- Holds the backup battery down on the deck inside a laboratory machine, also in transport.
- Datum: deck surface under the pack's centre.
- Pack: 56 (x) x 68 (y) x 56 high, 440 g. Tape beneath it stops it sliding along x.
- A foam pad, 30 x 60 x 3, lies on top of the pack.
- Two M4 threads in the deck at y ±48.
- Shock in transport: 10 g upward, about 43 N.
- Dry space, 15 to 40 °C. The pack is replaced in service, through the open back of the machine.
- One per machine, 300 a year.

A replaceable pack wants a holder that comes off with two screws. A hat-shaped strap of 1.5 mm mild steel does that. It is laser cut, folded four times and powder coated, with no tool to pay for.

It is 30 mm wide, like the pad. Inside it is 70 mm across, so the pack has 1 mm a side. The inside height is 58 mm against 59 mm of pack and pad, so the foam is squeezed by 1 mm and the pack cannot rattle.

The feet reach 55 mm from the centre, with 4.5 mm holes at 48 mm. That leaves 11.5 mm from the strap's side to the screw's centre, clear of the bend.

Taking the 43 N shock as a single load mid-span on simple supports gives 43 x 70 / 4 / 11.25 mm³ = 67 MPa. That is about half the yield of this soft steel.

The model, in CadQuery:

```python
"""Battery strap."""

import cadquery as cq

T = 1.5
CLEAR = {3: 3.4, 4: 4.5}
BATTERY = (56, 68, 56)
STRAP_H = 58
STRAP_PITCH = 96

side, foot = BATTERY[1] / 2 + 1, STRAP_PITCH / 2 + 7
out, top = side + T, STRAP_H + T

# Bent sheet with square corners
part = (
    cq.Workplane("YZ")
    .polyline([
        (-foot, 0), (-side, 0), (-side, STRAP_H), (side, STRAP_H), (side, 0), (foot, 0),
        (foot, T), (out, T), (out, top), (-out, top), (-out, T), (-foot, T),
    ])
    .close()
    .extrude(15, both=True)
)

# Inside of the bends, then outside
inside = cq.selectors.BoxSelector((-1, -out - 1, T / 2), (1, out + 1, STRAP_H + T / 2))
outside = (
    cq.selectors.BoxSelector((-1, -out - 1, -T / 2), (1, out + 1, T / 2))
    + cq.selectors.BoxSelector((-1, -out - 1, top - T / 2), (1, out + 1, top + T / 2))
)
part = part.edges(inside).fillet(T)
part = part.edges(outside).fillet(2 * T)

# Screw holes in the feet
result = (
    part.copyWorkplane(cq.Workplane("XY", origin=(0, 0, T)))
    .rarray(1, STRAP_PITCH, 1, 2)
    .hole(CLEAR[4], 12)
)
```
